This is the middle of a servo motor's frame. It holds the wound stator, passes its heat outward and carries the power connector. Stations run backward from the motor's mounting face.

- End caps: faces at 8 and 114.5; spigots 75.98 (front) and 73.98 (rear), each 5.5 long with an O-ring.
- Stator: 76.09 diameter, from 39 to 89.4, inserted warm from the front.
- Two 4 mm pins, 6 long, pressed in with sealant, with tips 36 from the axis: at 270°, station 64.2, taking 142 N; at 180°, station 36.5.
- Radius 43.2: four M4 screws pass from 31.5°; a 3 mm dowel stands 4 mm in from each cap at 238.5°.
- Connector at 90°: seat 48 from the axis, station 95, flange 31 square, body 24.1, M2.5 screws on a 24.6 square.
- Outline otherwise within 89 square, clear of 10.8 mm washers on a 100 circle at 45°.
- IP65.
- 3,000 a year.

Nearly everything here runs straight from end to end, so I extrude it in 6063-T6, saw it to 106.5 mm, then bore and mill it. The four 5 mm screw channels come with the section.

The outside is an 84 mm square. Its corners are hollowed to clear the washers, which leaves 3 mm of wall at the hollows and 4 mm at the flats. Small grooves run along the faces.

The bore is 76 mm as far as 89.4, then 74 mm. That 1 mm step is the stator's stop. The stator is 0.09 mm oversize; warming the housing by 100 K opens the bore by about 0.17 mm, enough to drop it in. Both mouths have a slim lead-in so the O-rings are not cut.

A 35 mm square pad lifts the connector's seat to 48 mm, over a 25 mm opening. Its screw threads are blind and make no leak. The two pin holes do go through the wall, and the pins' sealant closes them. The dowel holes are 3.3 mm, because the spigots do the centring.

The part in build123d (millimetres):

```python
"""Housing."""

from math import cos, radians, sin, tan
from build123d import *

LEAD = 0.5  # lead-in chamfer
PITCH = {2.5: 0.45, 3: 0.5, 4: 0.7, 6: 1}
FLANGE_T = 8
BODY, FLAT, HOLLOW_R, CORNER_R = 84, 54, 7, 0.5
HOUSING_FRONT = FLANGE_T
HOUSING_BACK = 114.5
GROOVE_AT, GROOVE_W = (-21, -15.5, 15.5, 21), 1.8
PAD = 35
PAD_TOP = 48
POWER_Z = 95
PORT_D = 25  # opening under a receptacle
TIE_R = 43.2
TIE_ANGLE = 31.5
TIE_CHANNEL = 5
DOWEL_DEPTH = 6
DOWEL_HOLE = 3.3
DOWEL_ANGLE = 238.5
REAR_BORE = 74
STATOR_D = 76
SHEET = 0.35
SHEETS = 144
STACK_Z = 39
STACK = SHEET * SHEETS
STACK_PLAY = 0.5  # before the stop pin: the stack is built to its height within one sheet
STACK_MID, STACK_END = STACK_Z + STACK / 2, STACK_Z + STACK
PIN_D = 4
PIN_L = 6
KEY_PIN_ANGLE = 270
STOP_PIN_ANGLE = 180
SHELL_HOLES = 24.6
DOWN = (Align.CENTER, Align.CENTER, Align.MAX)


def polar(r, angle):
    return r * cos(radians(angle)), r * sin(radians(angle))


def circle_of(r, count, start=0):
    return [polar(r, start + k * 360 / count) for k in range(count)]


TIES = circle_of(TIE_R, 4, TIE_ANGLE)
DOWEL = polar(TIE_R, DOWEL_ANGLE)
SHELL_SCREWS = [(x * SHELL_HOLES / 2, y * SHELL_HOLES / 2) for x, y in ((1, 1), (-1, 1), (-1, -1), (1, -1))]
KEY_PIN, STOP_PIN = (KEY_PIN_ANGLE, STACK_MID), (STOP_PIN_ANGLE, STACK_Z - PIN_D / 2 - STACK_PLAY)
SHELL_TAP = (2.5, 6)


def half_section(points):
    """The (radius, z) outline of a round piece."""
    with BuildSketch(Plane.XZ) as sketch:
        Polygon(*points, align=None)
    return sketch.sketch


def body_outline(grow=0.0, corner=CORNER_R):
    """The square with hollowed corners."""
    with BuildSketch() as sketch:
        Rectangle(BODY + 2 * grow, BODY + 2 * grow)
        with GridLocations(FLAT + BODY, FLAT + BODY, 2, 2):
            RectangleRounded(BODY - 2 * grow, BODY - 2 * grow, HOLLOW_R - grow, mode=Mode.SUBTRACT)
        corners = [v for v in sketch.vertices() if max(abs(v.X), abs(v.Y)) > BODY / 2 + grow - 0.01]
        fillet(corners, corner + abs(grow))
    return sketch.sketch


def grooved_outline():
    """The housing's section, with four grooves on each face; on top the pad's rib takes the place of two."""
    with BuildSketch() as sketch:
        add(body_outline())
        with PolarLocations(BODY / 2, 4), Locations([(0, offset) for offset in GROOVE_AT]):
            Circle(GROOVE_W / 2, mode=Mode.SUBTRACT)
        Rectangle(PAD, BODY / 2, align=(Align.CENTER, Align.MIN))
    return sketch.sketch


def drill_depth(size, depth):
    """Full-diameter depth of the tap drill under a blind thread."""
    return depth + 3 * PITCH[size]


def drilled(d, depth):
    """A blind hole with a 140 degree point, going down from z = 0."""
    with BuildPart() as hole:
        revolve(half_section([(0, 0), (d / 2, 0), (d / 2, -depth), (0, -depth - d / 2 / tan(radians(70)))]), Axis.Z)
    return hole.part


def tapped(size, depth):
    """A blind thread over its drilled hole, going down from z = 0."""
    with BuildPart() as hole:
        add(drilled(size - PITCH[size], drill_depth(size, depth)))
        Cylinder(size / 2, depth, align=DOWN)
    return hole.part


def facing_back(z):
    return Plane.XY.offset(z)


def on_front(z, places):
    """Locations on a face that looks toward the shaft end."""
    return [Location((x, y, z), (180, 0, 0)) for x, y in places]


def on_back(z, places):
    return [Location((x, y, z)) for x, y in places]


def pad_plane(z, y=PAD_TOP):
    return Plane((0, y, z), x_dir=(-1, 0, 0), z_dir=(0, 1, 0))


def on_flat(angle, z):
    """A location in the middle of one of the body's flats, looking outward."""
    return Rot(0, 0, angle) * Location((BODY / 2, 0, z), (0, 90, 0))


def mouth(d, z, way):
    """The 27 degree lead-in of a bore that an O-ring enters."""
    return [(d / 2 + LEAD, z), (d / 2, z + way * 2 * LEAD)]


HOUSING_BORE = [*mouth(STATOR_D, HOUSING_FRONT, 1), (STATOR_D / 2, STACK_END), (REAR_BORE / 2, STACK_END), *mouth(REAR_BORE, HOUSING_BACK, -1)[::-1]]

with BuildPart() as housing:
    with BuildSketch(facing_back(HOUSING_FRONT)):
        add(grooved_outline())
        with Locations(TIES):
            Circle(TIE_CHANNEL / 2, mode=Mode.SUBTRACT)
    extrude(amount=HOUSING_BACK - HOUSING_FRONT)
    with BuildSketch(pad_plane(POWER_Z)):
        Rectangle(PAD, PAD)
    extrude(amount=BODY / 2 - PAD_TOP)
    revolve(half_section([(0, HOUSING_FRONT), *HOUSING_BORE, (0, HOUSING_BACK)]), Axis.Z, mode=Mode.SUBTRACT)
    with Locations(pad_plane(POWER_Z)):
        Cylinder(PORT_D / 2, PAD_TOP / 2, align=DOWN, mode=Mode.SUBTRACT)
        with Locations(SHELL_SCREWS):
            add(tapped(*SHELL_TAP), mode=Mode.SUBTRACT)
    with Locations(on_front(HOUSING_FRONT, [DOWEL]) + on_back(HOUSING_BACK, [DOWEL])):
        add(drilled(DOWEL_HOLE, DOWEL_DEPTH), mode=Mode.SUBTRACT)
    with Locations(on_flat(*KEY_PIN), on_flat(*STOP_PIN)):
        Cylinder(PIN_D / 2, PIN_L, align=DOWN, mode=Mode.SUBTRACT)

result = housing.part
```
